This part is the upper surface of the right wing of a 3.2 m survey aircraft. Stations run outward from the aircraft's centre plane; y runs aft from the leading edge there.

- Covers stations 140 to 1,470. Chord 357 mm tapering to 184 mm, leading edge at y 14 to 144, section 14% thick with 8 mm of camber.
- Meets the lower skin on the chord plane, the root fairing at 140, where the wing comes off the body, and the winglet at 1,470, which is bonded on.
- Bonded to ribs, foam cores and nose strips inside.
- Aileron: stations 852 to 1,438, hinge at y 282, needing 1.5 mm at each end.
- Two latches reach 62 mm out from the root, 34 mm wide at y 97 and 24 mm wide at y 291.
- Screwdriver access, 10 mm across, at station 511, y 111 and 282.
- Carries 8 MPa of compression at 4 g.
- White, outdoors, -20 to 45 °C. 100 a year.

At 100 a year, a laminated skin would cost hours of hand work each. PC-ABS sheet forms over one simple mould, and the cores behind it supply the stiffness that a thin sheet lacks. That allows a wall of 0.9 mm.

Parting the wing on the chord plane leaves a shallow, open shape with no undercut. The edge stops 0.09 mm above that plane and the outer end 0.1 mm short of the winglet, for adhesive. The root end stops 0.1 mm short of the fairing as clearance, and stays dry: the latches hold that joint, and the wing comes off there.

All openings are routed after forming, on a buck that holds the skin to shape. The aileron's cut-out is 589 mm long, which gives the 1.5 mm at both ends, and its front edge lies 4.5 mm ahead of the hinge, so the skin laps over the aileron's round nose. The latch openings are 1.2 mm wider than the latches, run out through the root edge and end at station 203. Two 10 mm holes reach the boom's screws. Paint gives the white finish.

CAD program (CadQuery, mm):

```python
"""Right upper skin. It is built as the left one and then mirrored, so its stations run along -x; z is up from the chord plane."""

from math import cos, pi, sqrt
import cadquery as cq

GLUE, SEAM = 0.1, 0.09  # bond lines; each half of a formed shell stops SEAM short of the parting
PLY = 3
LENGTH, SWEEP = 1470, 144
ROOT, TIP = 375, 184
THICK, CAMBER, EDGE, HINGE = 0.14, 8, 1.2, 0.75
CAMBER_PEAK = 0.45
INCIDENCE = 2
ROOT_X, SKIN = 140, 0.9
BOOM_X = 511
AILERON = (852, 1438)
AILERON_LIP = 4.5
FLAP_GAP = 1.5
HINGE_RIB_X = 1145
SERVO_FRAME = (80, 66)
FRONT_LATCH, REAR_LATCH = (97, 34), (291, 24)  # place along the chord, width
LATCH_L = 62
SERVO_BAY_X = 14
BOOM_IN_WING = cq.Location((0, 0, 0), (1, 0, 0), INCIDENCE) * cq.Location((BOOM_X, 141, -35.5))
POST_YS = (-29, 142)
SCREW_WELL_D = 10


def steps(a, b, count):
    return [a + (b - a) * k / count for k in range(count + 1)]


def planform(x):
    """Leading edge and chord at a station."""
    return SWEEP * x / LENGTH, ROOT + (TIP - ROOT) * x / LENGTH


def ordinate(chord, s, side):
    """NACA four-digit section with a blunt trailing edge: height at the share s of the chord; side 0 is the mean line."""
    half = 5 * THICK * chord * (0.2969 * sqrt(s) - 0.126 * s - 0.3516 * s ** 2 + 0.2843 * s ** 3 - 0.1036 * s ** 4) + EDGE * s
    reach = CAMBER_PEAK if s < CAMBER_PEAK else 1 - CAMBER_PEAK
    return CAMBER * (1 - ((s - CAMBER_PEAK) / reach) ** 2) + side * half


def foil_side(x, side, wall=0):
    """Points of one side at a station, from the leading edge aft to the trailing edge, taken in by a wall."""
    lead, chord = planform(x)
    points, end = [], 1 - wall / chord
    for t in steps(0, 1, 14):
        s = end * (1 - cos(t * pi / 2))
        y, z = lead + s * chord, ordinate(chord, s, side)
        normal = cq.Vector(0, side * (ordinate(chord, s + 1e-5, side) - z), -side * 1e-5 * chord).normalized() if s else cq.Vector(0, 1, 0)
        points.append(cq.Vector(x, y, z) + normal * wall)
    return points


def foil_wire(x, wall=0):
    upper, lower = (foil_side(x, side, wall) for side in (1, -1))
    points = upper[::-1] + lower[1:]
    spline = cq.Edge.makeSpline(points, parameters=list(range(len(points))))
    return cq.Wire.assembleEdges([spline, cq.Edge.makeLine(points[-1], points[0])])


def panel(start, stop, wall=0):
    """The straight part of a wing between two stations."""
    return cq.Workplane(obj=cq.Solid.makeLoft([foil_wire(x, wall) for x in steps(start, stop, 2)]))


def rounded_opening(x, y, length, width):
    return cq.Workplane("XY", origin=(x, y, 0)).box(length, width, 100).edges("|Z").fillet(1.7)


# The two skins meet on the chord plane, over the nose strips and on a fillet of adhesive 15 wide in the trailing edge.
above_seam = cq.Workplane("XY", origin=(0, 0, SEAM)).box(LENGTH, 400, 50, centered=False)
skin = (
    panel(ROOT_X + GLUE, LENGTH - GLUE)
    .intersect(above_seam)
    .cut(panel(ROOT_X - 1, LENGTH + 1, SKIN))
)

# What is routed out of the upper skin, in plan
horn_x = HINGE_RIB_X - PLY / 2 - GLUE - SERVO_FRAME[0] / 2 - SERVO_BAY_X
horn_lead, horn_chord = planform(horn_x)
hinge_y = horn_lead + HINGE * horn_chord
skin = skin.cut(rounded_opening(sum(AILERON) / 2, hinge_y - AILERON_LIP + 90 / 2, AILERON[1] - AILERON[0] + 2 * FLAP_GAP, 90))

for y, width in (FRONT_LATCH, REAR_LATCH):
    skin = skin.cut(rounded_opening(ROOT_X + LATCH_L / 2 - 3, y, LATCH_L + 7.2, width + 1.2))

screw_wells = [(BOOM_IN_WING * cq.Location((0, y, 50))).toTuple()[0][:2] for y in POST_YS]
skin = skin.cut(cq.Workplane("XY").pushPoints(screw_wells).circle(SCREW_WELL_D / 2).extrude(50, both=True))

result = skin.mirror("YZ")
```
